In the base and shoulder joints of a robot arm, this part takes the gear's torque to the next module. z = 0 is the gear's output face, and z points away from the gear. Angles run counter-clockwise, seen from the gear.

- Gear: output ring Ø110, bored Ø82, with twelve holes on Ø100 for M5 × 40 screws. Their threads start 20 mm behind the face. A Ø3 dowel at 15° clocks it. Grease must stay in.
- Next module: port face at z = 3, bore Ø132, 14 mm deep. Its twenty radial M5 × 12 screws lie at z = 8.55, the first at 9°, heads seated at radius 69.6. A slot at 0°, open to the port face, takes a Ø4 dowel at z = 8.55. The bore's floor needs a seal.
- The joint's lip seal runs on Ø130 at z = 1. The housing ends at z = 2.5.
- A wire tube, Ø24.55 at its end, is fixed here, ending at z = 7. Its wires pass on through a grommet for a Ø20 hole in a 3 mm wall.

Peak load 430 Nm; 2,000 a year.

The flange has to keep gear, spigot, seal and tube on one axis, so I turn it from 6061-T6 bar. Hard anodising gives the seal's lip a wearing surface. Fits and threads are masked: a 0.04 mm coat would narrow the recess for the gear by about 0.04 mm, more than its play.

Towards the gear, a recess 1.5 mm deep centres the Ø110 ring with 0.02 mm of play. At 430 Nm each of the twelve screws carries 430 / (0.05 × 12) = 717 N, by friction. Their heads are sunk 5.5 mm, with 11.5 mm of metal below, and the threads catch 8.5 mm. A 1 mm O-ring inside the screw circle keeps the grease in.

The other side is a Ø131.96 spigot with a rebate for its O-ring. Twenty radial threads, 9.6 mm deep, take the port's screws, and a reamed hole holds the dowel.

In the middle, a Ø24.5 seat, 7 mm deep, grips the tube with 0.05 mm of interference. Below it is the 3 mm floor for the grommet. The rest of the centre is dished out to Ø84, which saves weight and gives the wires room.

The model, in build123d:

```python
"""Large output flange. Here z points toward the gear, whose output face lies at z = -84; x runs through the Ø4 dowel."""

import math
from types import SimpleNamespace
from build123d import *

SEAM_GAP = 0.5  # between a housing's end and the port that its output turns
LEAD, SPIGOT_LEAD = 0.5, 0.4  # lead-in chamfers
SPIGOT_SLIP = 0.04
CLOSE = 0.02
PRESS = 0.02
CIRCLE = 12  # screws in each circle of a gear
HEAD_PLAY = 0.4
DOWEL_SEAT = 4.5
RIM_LIP = 0.8
LIP_SUNK = 0.4
SEAM_REBATE = (2, 1.15)
FACE_CORD, FACE_GROOVE = 1, (1.5, 0.75)  # the O-ring against the gear, squeezed by 25%
DOWEL_D = 3
DOWEL_ANGLE = 15
OUTPUT_DOWEL = 8
CAM_PILOT = 3
PILOT = 1.5
BEARING_WIDTH = 7
BEARING_SHOULDER = 1.5
STATOR_TOP = 15
CAN_TOP = 26
WEB_FOOT = 5.1
WEB_TOP = 10
MOUNT_HEIGHT = 16.5
POST_LAND = 4
BEARING_LIP = (1.2, 0.8)  # under the bearing of the cable tube: width and thickness
RING_THICK = 4
TRACK_WIDTH = 5
TUBE_STEP = 0.5
BOARD_THICK = 1.6
FLANGE_FLOOR = 3
MAIN_PLUG, WRIST_PLUG, TOOL_PLUG, LARGE_MOTOR_PLUG, MEDIUM_MOTOR_PLUG, SMALL_MOTOR_PLUG = (SimpleNamespace(pitch=p, rows=n, high=h, amps=a) for p, n, h, a in (
    (4.2, 5, 19.5, 13), (2.5, 5, 14, 8), (2.5, 3, 14, 8), (5.7, 4, 25, 23), (4.2, 4, 19.5, 13), (2.5, 4, 14, 8)))
METRIC = {d: SimpleNamespace(pitch=p, head=h, key=k, clear=c, sunk=s) for d, p, h, k, c, s in (
    (2.5, 0.45, 4.5, 2, 2.9, 5), (3, 0.5, 5.5, 2.5, 3.4, 6), (4, 0.7, 7, 3, 4.5, 7.5), (5, 0.8, 8.5, 4, 5.5, 9.5), (6, 1, 10, 5, 6.6, 11))}
LOW_HEAD = {4: SimpleNamespace(high=2.8, key=2.5), 5: SimpleNamespace(high=3.5, key=3)}  # DIN 7984


class Size(SimpleNamespace):
    """A joint size, and the measures that follow from it."""

    __hash__ = object.__hash__

    def __init__(self, **sizes):
        super().__init__(**sizes)
        self.end = SEAM_GAP - self.out
        self.slope = math.tan(math.radians(self.slant))
        self.seam_top = self.seam + self.slope * self.r
        self.rim_r = self.r - self.band
        self.lip_r = self.r - LIP_SUNK
        self.rim = RIM_LIP + self.band_width
        self.rim_screw_at = RIM_LIP + self.band_width / 2
        self.rim_bore = METRIC[self.rim_screw[0]].head + HEAD_PLAY
        self.rim_seat = LOW_HEAD[self.rim_screw[0]].high + self.head_sunk
        self.seam_ring = self.spigot - 2 * SEAM_REBATE[0]
        self.flange_face = -self.out - self.depth
        self.gear_face = 3 - self.out
        self.tube_foot = self.gear_face - 7
        self.tube_seat = self.tube[0] - TUBE_STEP
        self.flange_hole = self.tube[1] - 1
        self.ring_face = self.gear_face + self.spline_width
        self.hat_face = self.ring_face + self.ring_width
        self.shield_face = self.hat_face + self.hat_thick
        self.can_face = self.shield_face + self.plate
        self.shoulder = self.can_face + self.plate
        self.cam_face = self.gear_face + 3
        self.shaft_face = self.cam_face + self.cam_width - CAM_PILOT
        self.seal_track = self.front[0] + 2 * BEARING_SHOULDER
        self.front_bearing_at = self.shield_face + 2
        self.rotor_face = self.front_bearing_at + BEARING_WIDTH
        self.stator_face = self.rotor_face + 2
        self.core_top = STATOR_TOP - self.end_turn
        self.leads_floor = self.stator_d / 2 - 3.5
        self.brake_top = CAN_TOP + self.brake_height
        self.motor_ring_at = self.brake_top + 0.5
        self.shaft_end = self.motor_ring_at + RING_THICK
        self.motor_track_r = (self.track_d - TRACK_WIDTH) / 2
        self.web_foot = self.brake_top + WEB_FOOT
        self.tube_bearing_at = self.web_foot + BEARING_LIP[1]
        self.web_top = self.brake_top + WEB_TOP
        self.output_ring_at = self.web_top + 0.3
        self.output_track_r = (self.output_track_d - TRACK_WIDTH) / 2
        self.tube_top = self.web_top + RING_THICK
        self.channel = round(self.pillar_r / math.sqrt(2) - POST_LAND)
        self.board_at = self.brake_top + MOUNT_HEIGHT
        self.board_top = self.board_at + BOARD_THICK
        self.boss_foot = self.board_top + self.long_standoff
        self.cap_seat = self.boss_foot + 2.5


LARGE = Size(
    name="Large", r=75, belly=78, taper=8, out=87, port=108, seam=61, slant=22, top=111, crown=6, top_half=64.5, panel_half=48.5,
    band_width=9.5, band=1.7,  # the band covers the heads of the rim screws
    wall=6, blend_wall=9, spigot=132, link_slip=0.1, depth=14, rim_screw=(5, 12), rim_screws=20, head_sunk=0.2, seam_dowel=(4, 10), ledge=10, opening=120, tab_width=4,
    gear=32, ratio=120, gear_d=142, spline_d=110, flex_d=82, spline_width=20, ring_width=21, hat_thick=3, cam_width=14, outer_circle=132, inner_circle=100,
    gear_screw=(5, 40), output_screw=(5, 40), cam_screw=(4, 16), cam_circle=46, brake_screw=(4, 35), plate=4, spline_ring=87, brim_ring=118,
    stator_d=104, stator_bore=63, end_turn=7, can_d=112, leads_slot=14, front=(45, 58, "6809"), rear=(35, 47, "6807"), seal_d=54,
    spring_thick=0.5, spring_waves=5, preload=190, plug_way=0,
    shaft_head=56, rotor_seat=38, brake_seat=33, ring_seat=31, shaft_bore=27, tube=(25, 21), tube_seal=32, tube_bearing=(30, 37, "6706"), output_seal=130,
    brake_d=96, brake_height=22, brake_r=42, track_d=58, output_track_d=44, pillar_r=48, long_standoff=35, heat_pad=(48, 20), board_r=58, board_flat=52, board_hole=22,
    plugs=dict(port=(MAIN_PLUG, (36, 15)), tube=(MAIN_PLUG, (-27, 0)), motor=(LARGE_MOTOR_PLUG, (31, -13))), riser=58, wire=3.4, motor_wire=3.8,
    rated=280, peak=430, motor="1250 W, 3.3 Nm at 23 A rated, 6 Nm peak", brake_nm=5, brake_watts=15,
    grams=dict(flexspline=330, spline=640, outer=980, inner=700, cam=400, stator=900, winding=520, rotor=380, brake=690, disc=25, hub=45))
DOWN = (Align.CENTER, Align.CENTER, Align.MAX)


def polar(r, angle, z=0):
    return Vector(r * math.cos(math.radians(angle)), r * math.sin(math.radians(angle)), z)


def spots(r, angles, z=0):
    return [Pos(polar(r, a, z)) for a in angles]


def circle_angles(count=CIRCLE, start=0):
    return [start + k * 360 / count for k in range(count)]


def chamfered(corners):
    """An outline of (radius, height) corners; a third number breaks that corner."""
    points = []
    for before, corner, after in zip([corners[-1], *corners], corners, [*corners[1:], corners[0]]):
        here = Vector(corner[:2])
        ends = [here + (Vector(other[:2]) - here).normalized() * corner[2] for other in (before, after)] if len(corner) > 2 else [here]
        points += [(p.X, p.Y) for p in ends]
    return points


def turned(corners):
    """The solid of revolution about Z of such an outline."""
    with BuildPart(mode=Mode.PRIVATE) as part:
        with BuildSketch(Plane.XZ):
            with BuildLine():
                Polyline(chamfered(corners), close=True)
            make_face()
        revolve(axis=Axis.Z)
    return part.part


def ring(inner_d, outer_d, z0, z1):
    return turned([(inner_d / 2, z0), (outer_d / 2, z0), (outer_d / 2, z1), (inner_d / 2, z1)])


def radial_spots(r, angles, back):
    """In a port's frame, that far behind its face, each with its z outward."""
    return [Plane(polar(r, a, -back), (0, 0, 1), polar(1, a)).location for a in angles]


def rim_spots(j, r):
    return radial_spots(r, circle_angles(j.rim_screws, 180 / j.rim_screws), j.rim_screw_at)


def dowel_spot(j, r):
    return radial_spots(r, [0], j.rim_screw_at)[0]


def dowel_hole(j):
    """In a spigot, reamed."""
    return dowel_spot(j, j.spigot / 2) * Solid.make_cylinder((j.seam_dowel[0] - PRESS) / 2, DOWEL_SEAT + 1, Plane.XY.offset(-DOWEL_SEAT))


def spigot_corners(j, face, tip, slip=SPIGOT_SLIP):
    """A spigot's end and the rebate for its O-ring; face: the height of the port's face."""
    r, floor = (j.spigot - slip) / 2, face - j.depth + SEAM_REBATE[1]
    return [(j.seam_ring / 2, tip), (j.seam_ring / 2, floor), (r, floor, SPIGOT_LEAD)]


def ring_groove(bore, cord, groove, z):
    """For an O-ring in a face at that height, whichever way the face looks."""
    return ring(bore + cord - groove[0], bore + cord + groove[0], z - groove[1], z + groove[1])


def drill_depth(d, thread):
    return thread + 2 * METRIC[d].pitch


def tapped(d, thread):
    """A blind tapped hole, down from the origin, with the drill's run-out and point."""
    r, deep = (d - METRIC[d].pitch) / 2, drill_depth(d, thread)
    return turned([(0, 0.5), (d / 2, 0.5), (d / 2, -thread), (r, -thread), (r, -deep), (0, -deep - 0.6 * r)])


def sunk(d, seat, length):
    """A counterbored screw hole, down from the origin."""
    m = METRIC[d]
    return turned([(0, 0), (m.sunk / 2, 0), (m.sunk / 2, -seat), (m.clear / 2, -seat), (m.clear / 2, -length), (0, -length)])


def rim_thread(j):
    return j.spigot / 2 - j.rim_r + j.rim_seat + j.rim_screw[1] + 1.5 * METRIC[j.rim_screw[0]].pitch


def upside_down(places):
    return [place * Rot(180, 0, 0) for place in places]


def flange_outline(j):
    spigot, seat, bore, dish = (j.spigot - SPIGOT_SLIP) / 2, j.tube_seat / 2, j.flange_hole / 2, j.inner_circle / 2 - 8
    pilot, floor, track = (j.spline_d + CLOSE) / 2, j.tube_foot - FLANGE_FLOOR, j.output_seal / 2
    return [(bore, floor, LEAD), (dish, floor), (dish, j.flange_face, LEAD), *spigot_corners(j, -j.out, j.flange_face), (spigot, j.end, 0.3), (track, j.end),
            (track, j.gear_face + PILOT, LEAD), (pilot, j.gear_face + PILOT, LEAD), (pilot, j.gear_face), (seat, j.gear_face, LEAD), (seat, j.tube_foot), (bore, j.tube_foot)]


def output_seat(j):
    return j.output_screw[0] + 0.5


j = LARGE

with BuildPart() as part:
    add(turned(flange_outline(j)))
    with Locations(upside_down(spots(j.inner_circle / 2, circle_angles(), j.flange_face))):
        add(sunk(j.output_screw[0], output_seat(j), j.gear_face - j.flange_face), mode=Mode.SUBTRACT)
    with Locations([Pos(0, 0, -j.out) * spot for spot in rim_spots(j, j.spigot / 2)]):
        add(tapped(j.rim_screw[0], rim_thread(j)), mode=Mode.SUBTRACT)
    add(Pos(0, 0, -j.out) * dowel_hole(j), mode=Mode.SUBTRACT)
    add(ring_groove(j.spline_ring, FACE_CORD, FACE_GROOVE, j.gear_face), mode=Mode.SUBTRACT)
    with Locations(spots(j.inner_circle / 2, [DOWEL_ANGLE], j.gear_face)):
        Cylinder((DOWEL_D - PRESS) / 2, OUTPUT_DOWEL / 2 + 0.5, align=DOWN, mode=Mode.SUBTRACT)

result = part.part
```
